Make 200,000 frames a year to hold a filter cloth upright across the dust bin of a small robot vacuum. The cloth is 117.7 × 19.4 mm and 0.5 mm thick, and is glued to one face. From the middle of the bin's floor, the bin is 126.2 mm wide inside at the floor and 127 mm at its rim, 22.4 mm up. Grooves 2.15 mm wide run along the floor and up both sides, where they cover the outer 3 mm; the cover has a matching groove. The cover's rim dips 3 mm into the bin and is 124.1 mm wide inside. About 1.5 l/s of air passes, and a blocked cloth sees 400 Pa. Owners lift the frame out for cleaning.

A blocked cloth carries only 400 Pa × 2,283 mm² = 0.9 N, so open area matters more than strength. The frame is a flat ABS moulding, 2 mm thick, with 0.15 mm of play in the grooves. It is 22.2 mm high, and so ends 0.2 mm short of the closed cover. At 22.4 mm, which is all the room above the bin's floor, it would have no play in height, and a frame moulded slightly tall would hold the cover off the bin.

Its sides lean with the bin's draft and leave about 0.15 mm at each end. The top 2.95 mm is narrowed to 123.6 mm, so that it stands inside the cover's rim, which clears the shoulders below it by 0.15 mm.

Four windows of 26.9 × 15.4 mm give 1,650 mm² of opening, or 0.9 m/s through the cloth. Bars 2 mm wide support the cloth between them, and its edge has 2 mm all round for glue. All walls stand square to the face, so the whole frame forms in one mould half and needs no side core.

CAD program (CadQuery, mm):

```python
"""Filter frame. Lies flat: y is its height in the bin."""

import math
import cadquery as cq

RIB = 1.2
DRAFT = 1
WELL_Z = 40
SEAL_GAP = 2.6
BIN_W = 130
BIN_TOP = 66.5
BIN_WALL = 1.5
PLUG_H = 3
BIN_Z = WELL_Z + SEAL_GAP
FILTER_T = 2
FILTER_EDGE = 3
FILTER_PANES = 4
TOP_PLAY = 0.2  # between the frame's top edge and the closed cover


def lean(height, angle=DRAFT):
    """What a drafted wall moves sideways over that height."""
    return abs(height) * math.tan(math.radians(angle))


BIN_FLOOR = BIN_Z + BIN_WALL
FILTER_W, FILTER_H = BIN_W - 2 * BIN_WALL - 0.3, BIN_TOP - BIN_FLOOR
GAUZE = (FILTER_W - 3 * FILTER_EDGE, FILTER_H - 3)

top, foot, notch_x, notch_y = FILTER_W / 2, FILTER_W / 2 - lean(FILTER_H), FILTER_W / 2 - RIB - 0.35, FILTER_H - PLUG_H - 0.15
side = [(foot, 0), (top - 0.05, notch_y), (notch_x, notch_y), (notch_x, FILTER_H - TOP_PLAY)]
pitch = (GAUZE[0] - 2) / FILTER_PANES

panes = (
    cq.Workplane("XY")
    .center(0, FILTER_H / 2)
    .rarray(pitch, 1, FILTER_PANES, 1)
    .rect(pitch - 2, FILTER_H - 2 * FILTER_EDGE - 1)
    .extrude(FILTER_T)
    .edges("|Z")
    .fillet(1.5)
)
frame = (
    cq.Workplane("XY")
    .polyline(side + [(-x, y) for x, y in side[::-1]])
    .close()
    .extrude(FILTER_T)
    .cut(panes)
)

result = frame
```
